All of a robot's cables and its air line enter through one removable plate at the back of the cast base. Measured from the plate's centre, the base has a window 108 mm wide and 116 mm high in a flat rim of 136.5 × 144.5 mm, with M4 threads at ±61 mm across and at -62, 0 and +62 mm up. The plate carries a heavy-duty connector (flange 93 × 43 mm, rear body 64 × 34 mm, four M4 screws on 83 × 32 mm, to be changed from outside alone), an air fitting and a signal socket with M16 threads and 19 mm nuts, and an M4 earth stud that must make contact with the plate. A hand may pull the plug with 200 N. We need 1,000 a year, for dry indoor use.

This is a flat panel full of holes, so I laser cut it from 2.28 mm 5052-H32 sheet, 136 × 144 mm, and leave it unpainted for the earth stud. Six 4.5 mm holes match the base.

The connector takes the upper half, 25 mm above centre, through a 66 × 35 mm cut-out. Its four holes are 5.4 mm, for self-clinching M4 nuts, so nobody has to hold a nut behind. The fitting, socket and stud stand in a row 25 mm below centre, 34 mm apart, which leaves about 12 mm between the two M16 nuts.

A 200 N pull puts 100 N on each side of the connector. It lifts the sheet off the rim, so the base's screws hold it, 19.5 mm outside the connector's own. That is 1.95 N m on the 26.6 mm of sheet between the connector's holes, or 85 MPa, about half the 160 MPa at which 5052-H32 yields.

The model, in CadQuery:

```python
"""Connector plate."""

import cadquery as cq

CLEARANCE = {3: 3.4, 4: 4.5, 5: 5.5, 6: 6.6}
PANEL = 2.28
CLINCH_D = 5.4
WINDOW_W = 108
WINDOW_H = 116
WINDOW_RIM = 14
REAR_SCREWS = [(u, v) for u in (-61, 61) for v in (-62, 0, 62)]
SOCKET_AT, SOCKET_CUT, SOCKET_PITCH = (0, 25), (66, 35), (83, 32)  # heavy-duty size 10B
AIR_INLET_AT, USER_INLET_AT, BASE_EARTH_AT = (34, -25), (0, -25), (-34, -25)
PANEL_HOLE = 16.2


def corners(length, width):
    return [(x * length / 2, y * width / 2) for x in (-1, 1) for y in (-1, 1)]


def shifted(points, dx, dy=0):
    return [(x + dx, y + dy) for x, y in points]


REAR_PLATE = (WINDOW_W + 2 * WINDOW_RIM, WINDOW_H + 2 * WINDOW_RIM)
SOCKET_SCREWS = shifted(corners(*SOCKET_PITCH), *SOCKET_AT)

socket_cut = (
    cq.Workplane("XY")
    .center(*SOCKET_AT)
    .rect(*SOCKET_CUT)
    .extrude(PANEL)
    .edges("|Z")
    .fillet(2)
)

plate = (
    cq.Workplane("XY")
    .rect(*REAR_PLATE)
    .extrude(PANEL)
    .edges("|Z")
    .fillet(6)
    .cut(socket_cut)
    .faces(">Z")
    .workplane(origin=(0, 0, PANEL))
    .pushPoints(REAR_SCREWS)
    .hole(CLEARANCE[4])
    .pushPoints(SOCKET_SCREWS)
    .hole(CLINCH_D)
    .pushPoints([AIR_INLET_AT, USER_INLET_AT])
    .hole(PANEL_HOLE)
    .pushPoints([BASE_EARTH_AT])
    .hole(4)
)

result = plate
```
